The lower half of a twin gearbox is open at the top and needs a lid, 50,000 a year. Measure from the joint face, the middle plane and the drive shafts' axis, y forward. On each side, at x ±15, a motor lies half above the joint from y 29.2 to 54.3: 20.4 mm round, 15.4 mm over its side flats, with a 6.15 mm bearing boss at each end, 1.6 mm long at the rear, and terminals 6.7 mm above its axis at the front. Its cradle is open to the front. Gears of 8.6 mm radius, from x 9.2 to 19.8, turn on 2 mm pins, from x 6.45 to 22.45, in the joint at y 3.4 and 14.1. The 2 mm drive shafts lie 11 mm below the joint in slots open upward, from x 6.6 to 9 and 19.9 to 27. At stall a gear can lift its pin with about 9 N. The case takes 2.2 mm screws at x 0, y 20 and 44, and has 2.1 mm holes at y -1 and 32; four screws at x ±24.8, y -6.4 and 21.4 go through both halves.

The lid has to close the case and also hold down everything laid in it. It is one ABS injection moulding with 1.3 mm walls that follow motors and gears, so it rises only 11.6 mm. Half-round seats shut the gear pins in. A wall at the front of each motor barrel keeps the motor from sliding out of its open cradle, with a leaning notch for bearing and terminals. Two tongues on each side, 2.4 mm wide at the root, reach 9.95 mm down the case's slots and stop just above the shaft, so it can't climb out under load. Two pegs on the centre line place the lid before the screws go in. Two screws hold it to the case, and the four outer ones clamp both halves to the hull. The walls round motors and gears are drafted away from the joint, so the mould needs no slides, and outside edges are rounded.

The part in FreeCAD (millimetres):

```python
"""Gearbox lid.

The joint face lies on z = 0 and the middle plane on x = 0. y runs forward, with the drive shafts' axis at y = -74.
"""

from math import cos, radians, sin, sqrt, tan
import FreeCAD as App
import Part
from FreeCAD import Vector

DRAFT = 1  # degrees, walls
SHUT_DRAFT = 4  # degrees, windows and slots at which the mould's halves shut on each other
LEAN = tan(radians(DRAFT))
LEAD_IN = 0.3
WALL_BLEND = 0.7  # radius where two walls of the hull or the gearbox meet
PLAY = 0.1  # room at each end of a gear pin
WALL = 1.5
RIB = 1.2
PAN_CLEAR = 2.5
SPROCKET = (-74, 28.5)
MODULE = 0.5
SMALL_Z = 10
MIDDLE_Z = 33
OUTPUT_Z = 36
GEAR_X, SPLIT_Z = 15, 39.5
MIDDLE_Y = SPROCKET[0] + sqrt((MODULE * (SMALL_Z + OUTPUT_Z) / 2) ** 2 - (SPLIT_Z - SPROCKET[1]) ** 2)
CROWN_Y = MIDDLE_Y + MODULE * (SMALL_Z + MIDDLE_Z) / 2
GATE_ROOM_D, GATE_ROOM_DEEP, PIN_BOSS_D = 3.7, 0.5, 5.6  # a pocket in the well's wall clears the gate's vestige round a gear's bore
SHAFT_D = 2
SHAFT_IN = 6.8
PIN_L = 16
PIN_PLAY = 0.1
MOTOR_Y = -44.8
MOTOR_D = 20.4
MOTOR_FLATS = 15.4
MOTOR_L = 25.1
MOTOR_BOSS_D = 6.15
MOTOR_BOSS_H = 1.6
MOTOR_TAG_AT = 6.7
CASE_WALL, GEAR_ROOM, CROWN_ROOM, MIDDLE_ROOM, OUTPUT_ROOM, TUNNEL_H = 1.3, (-6, 4.9), 9, 9, 9.9, 7
POD_R, BARREL_BLEND = 1.2, 0.5  # outside edges of the wells and barrels, and the corners at the motor's ends
DECK_Y, WING_Y, WING_X = (-79, -24), (-83.5, -49.5), 27.3
WING_R = 2
MOUNT_X = 24.8
MOUNT_Y = (-80.4, -52.6)
LOCATOR_D = 2
LID_SCREW_Y, LID_PEG_Y = (-30, -54), (-42, -75)
MOTOR_PLAY = 0.15  # beside the flats; the draft closes it at their corners


def block(high, x0, x1, y0, y1, draft=DRAFT):
    """A drafted block between limits, which rises or hangs from z = 0."""
    inset = abs(high) * tan(radians(draft))
    low, top, turn = (-y1, -y0, 90) if high > 0 else (y0, y1, -90)
    solid = Part.makeWedge(x0, 0, low, low + inset, x0 + inset, x1, abs(high), top, top - inset, x1 - inset)
    solid.rotate(Vector(0, 0, 0), Vector(1, 0, 0), turn)
    return solid


def post(d, y, high, lean=LEAN):
    """A drafted post that hangs from z = 0 on the middle plane, d across at its tip."""
    return Part.makeCone(d / 2 + high * lean, d / 2, high, Vector(0, y, 0), Vector(0, 0, -1))


def footed(solid, z, way=1):
    """A solid that rises along `way` from a level face at height z, with a fillet round its foot."""
    box = solid.BoundBox
    plate = Part.makeBox(box.XLength + 4, box.YLength + 4, 2 * WALL,
                         Vector(box.XMin - 2, box.YMin - 2, z - 2 * WALL if way > 0 else z))
    foot = solid.fuse(plate)
    seat = [face for face in foot.Faces if len(face.Wires) > 1][0]
    inner = min(seat.Wires, key=lambda wire: wire.BoundBox.DiagonalLength)
    return foot.makeFillet(WALL_BLEND, inner.Edges).cut(plate)


def round_ends(solid, axis, r):
    """Rounds the edges of a solid's two end faces along an axis, except those on the joint face."""
    for end in (0, -1):
        face = sorted(solid.Faces, key=lambda f: f.CenterOfMass.dot(axis))[end]
        solid = solid.makeFillet(r, [edge for edge in face.Edges if edge.BoundBox.ZMax > 0.01])
    return solid


def polar(r, angle):
    """A step in the side view."""
    return Vector(0, r * cos(radians(angle)), r * sin(radians(angle)))


MOTOR_ROOM = (MOTOR_Y - 0.2, MOTOR_Y + MOTOR_L + 0.2)
GEAR_ROOM_Y = (SPROCKET[0] - OUTPUT_ROOM - 0.2, MOTOR_ROOM[0] - CASE_WALL)
PIN_X = GEAR_X + sum(GEAR_ROOM) / 2 - PIN_L / 2
OUTPUT_DROP = SPLIT_Z - SPROCKET[1]
TONGUE_W = SHAFT_D + PIN_PLAY + 2 * OUTPUT_DROP * LEAN - 0.1


def motor_barrel(grow=0):
    """The right motor's barrel: the room inside, or grown by a wall."""
    flat = MOTOR_FLATS / 2 + MOTOR_PLAY + grow
    barrel = block(14, GEAR_X - flat, GEAR_X + flat, MOTOR_ROOM[0] - grow, MOTOR_ROOM[1] + grow)
    barrel = barrel.common(Part.makeCylinder(MOTOR_D / 2 + 0.05 + grow, 4 * MOTOR_L,
                                             Vector(GEAR_X, MOTOR_Y + 2 * MOTOR_L, 0), Vector(0, -1, 0))).removeSplitter()
    return round_ends(barrel, Vector(0, 1, 0), POD_R if grow else BARREL_BLEND)


def gear_well(grow=0):
    """The right gear well: the room inside, or grown by a wall."""
    front, high = GEAR_ROOM_Y[1] + grow, TUNNEL_H + grow
    crown, middle = Vector(0, CROWN_Y, 0), Vector(0, MIDDLE_Y, 0)
    crown_r, middle_r = CROWN_ROOM + grow, MIDDLE_ROOM + grow
    blend, corner_r = CASE_WALL + WALL_BLEND - grow, POD_R + grow

    # centres of the blends between the two gears, between crown and tunnel, and at the tunnel's front corner
    apart = CROWN_Y - MIDDLE_Y
    along = (apart ** 2 + (middle_r + blend) ** 2 - (crown_r + blend) ** 2) / (2 * apart)
    valley = middle + Vector(0, along, sqrt((middle_r + blend) ** 2 - along ** 2))
    nook = crown + Vector(0, sqrt((crown_r + blend) ** 2 - (high + blend) ** 2), high + blend)
    corner_z = high - corner_r
    corner = Vector(0, front - corner_z * LEAN - corner_r / cos(radians(DRAFT)), corner_z)

    rear = middle + Vector(0, -middle_r, 0)
    a = middle + (valley - middle) * (middle_r / (middle_r + blend))
    b = crown + (valley - crown) * (crown_r / (crown_r + blend))
    c = crown + (nook - crown) * (crown_r / (crown_r + blend))
    d = nook + Vector(0, 0, -blend)
    e = corner + Vector(0, 0, corner_r)
    f = corner + polar(corner_r, DRAFT)
    foot = Vector(0, front, 0)
    side_view = Part.Wire([
        Part.Arc(rear, middle + Vector(0, 0, middle_r), a).toShape(),
        Part.Arc(a, valley + Vector(0, 0, -blend), b).toShape(),
        Part.Arc(b, crown + Vector(0, 0, crown_r), c).toShape(),
        Part.Arc(c, nook + polar(blend, 250), d).toShape(),
        Part.LineSegment(d, e).toShape(),
        Part.Arc(e, corner + polar(corner_r, 45), f).toShape(),
        Part.LineSegment(f, foot).toShape(),
        Part.LineSegment(foot, rear).toShape(),
    ])
    well = block(24, GEAR_X + GEAR_ROOM[0] - grow, GEAR_X + GEAR_ROOM[1] + grow, GEAR_ROOM_Y[0] - 3, front + 1)
    well = well.common(Part.Face(side_view).extrude(Vector(WING_X, 0, 0)))
    return round_ends(well, Vector(1, 0, 0), POD_R if grow else WALL_BLEND)


def gearbox_room():
    """What the right train takes out of the lid: wells, seats for motor and pins, and a notch for the terminals."""
    cuts = [gear_well()]
    cuts.append(Part.makeCylinder(MOTOR_BOSS_D / 2 + 0.01, 2 * MOTOR_BOSS_H,
                                  Vector(GEAR_X, MOTOR_Y + MOTOR_BOSS_H / 2, 0), Vector(0, -1, 0)))
    for y, wall in ((CROWN_Y, GEAR_ROOM[1]), (MIDDLE_Y, GEAR_ROOM[0])):
        cuts.append(Part.makeCylinder(SHAFT_D / 2 + 0.01, PIN_L + 2 * PLAY,
                                      Vector(PIN_X + PIN_L + PLAY, y, 0), Vector(-1, 0, 0)))
        cuts.append(Part.makeCylinder(GATE_ROOM_D / 2, 2 * GATE_ROOM_DEEP,
                                      Vector(GEAR_X + wall + GATE_ROOM_DEEP, y, 0), Vector(-1, 0, 0)))
    flat = MOTOR_FLATS / 2 + MOTOR_PLAY
    notch = MOTOR_BOSS_D / 2 + 0.5  # for the rear bearing and the terminals
    cuts.append(block(MOTOR_TAG_AT + 1.5, GEAR_X - notch, GEAR_X + notch, MOTOR_ROOM[1] - 2, MOTOR_ROOM[1] + 3, SHUT_DRAFT))
    # lead-in for the motor
    x0, x1 = GEAR_X - flat + BARREL_BLEND, GEAR_X + flat - BARREL_BLEND
    y0, y1 = sum(MOTOR_ROOM) / 2, MOTOR_ROOM[1]
    cuts.append(block(2 * LEAD_IN, x0 - LEAD_IN, x1 + LEAD_IN, y0 - LEAD_IN, y1 + LEAD_IN, 45))
    return motor_barrel().multiFuse(cuts).removeSplitter()


def flange_face():
    """The outline of the right side's flange, on the joint face."""
    x0, x1 = GEAR_X + GEAR_ROOM[0] - CASE_WALL, GEAR_X + GEAR_ROOM[1] + CASE_WALL
    rear = GEAR_ROOM_Y[0] - CASE_WALL
    inset = WING_R * (1 - sqrt(0.5))
    points = [(WING_X - WING_R, WING_Y[1]), (GEAR_X, WING_Y[1]), (GEAR_X, DECK_Y[1]), (0, DECK_Y[1]), (0, DECK_Y[0]),
              (x0, DECK_Y[0]), (x0, rear), (x1, rear), (x1, WING_Y[0]), (WING_X - WING_R, WING_Y[0])]
    points = [Vector(x, y, 0) for x, y in points]
    low, high = Vector(WING_X, WING_Y[0] + WING_R, 0), Vector(WING_X, WING_Y[1] - WING_R, 0)
    return Part.Face(Part.Wire(Part.makePolygon(points).Edges + [
        Part.Arc(points[-1], Vector(WING_X - inset, WING_Y[0] + inset, 0), low).toShape(),
        Part.LineSegment(low, high).toShape(),
        Part.Arc(high, Vector(WING_X - inset, WING_Y[1] - inset, 0), points[0]).toShape(),
    ]))


def pin_boss(y):
    """The half-round boss round a pin's ends."""
    r, x = PIN_BOSS_D / 2, PIN_X - RIB
    left, right = Vector(x, y - r, 0), Vector(x, y + r, 0)
    profile = Part.Wire([Part.Arc(left, Vector(x, y, r), right).toShape(), Part.LineSegment(right, left).toShape()])
    return Part.Face(profile).extrude(Vector(PIN_L + 2 * RIB, 0, 0))


def gearbox_half():
    """The right side of the lid, with its flange and the bosses round the pins' ends."""
    flange = flange_face()
    # the fillets round the pods' feet end at the flange's edge
    outside = Part.makeBox(WING_X + 5, 75, 2 * CASE_WALL, Vector(0, WING_Y[0] - 5, 0))
    outside = outside.cut(flange.extrude(Vector(0, 0, 2 * CASE_WALL)))
    pods = []
    for pod in (motor_barrel(CASE_WALL), gear_well(CASE_WALL)):
        pods.append(footed(pod, CASE_WALL).cut(outside).fuse(pod).removeSplitter())
    half = flange.extrude(Vector(0, 0, CASE_WALL)).multiFuse(pods).removeSplitter()
    half = half.multiFuse([pin_boss(CROWN_Y), pin_boss(MIDDLE_Y)]).removeSplitter()
    half = half.cut(gearbox_room())
    for y in MOUNT_Y:
        half = half.cut(Part.makeCylinder(PAN_CLEAR / 2, 2 * CASE_WALL, Vector(MOUNT_X, y, -CASE_WALL)))
    return half.removeSplitter()


long = OUTPUT_DROP - (SHAFT_D + PIN_PLAY) / 2
inner, outer = [block(-long, x0, x1, SPROCKET[0] - TONGUE_W / 2, SPROCKET[0] + TONGUE_W / 2)
                for x0, x1 in ((SHAFT_IN, GEAR_X + GEAR_ROOM[0]), (GEAR_X + GEAR_ROOM[1], WING_X - 1))]
outer = footed(outer, 0, -1)
outer = outer.cut(Part.makeBox(3, 8, long + 2, Vector(GEAR_X + GEAR_ROOM[1] - 3, SPROCKET[0] - 4, -long - 1)))
lid = gearbox_half().multiFuse([inner, outer]).removeSplitter()  # the two tongues hold the shaft down in its seats
lid = lid.fuse(lid.mirror(Vector(0, 0, 0), Vector(1, 0, 0))).removeSplitter()
for y in LID_SCREW_Y:
    lid = lid.cut(Part.makeCylinder(PAN_CLEAR / 2, 2 * CASE_WALL, Vector(0, y, -CASE_WALL)))
lid = lid.multiFuse([post(LOCATOR_D - 0.3, y, 2, 0.07) for y in LID_PEG_Y]).removeSplitter()

result = lid
Part.show(result)
```
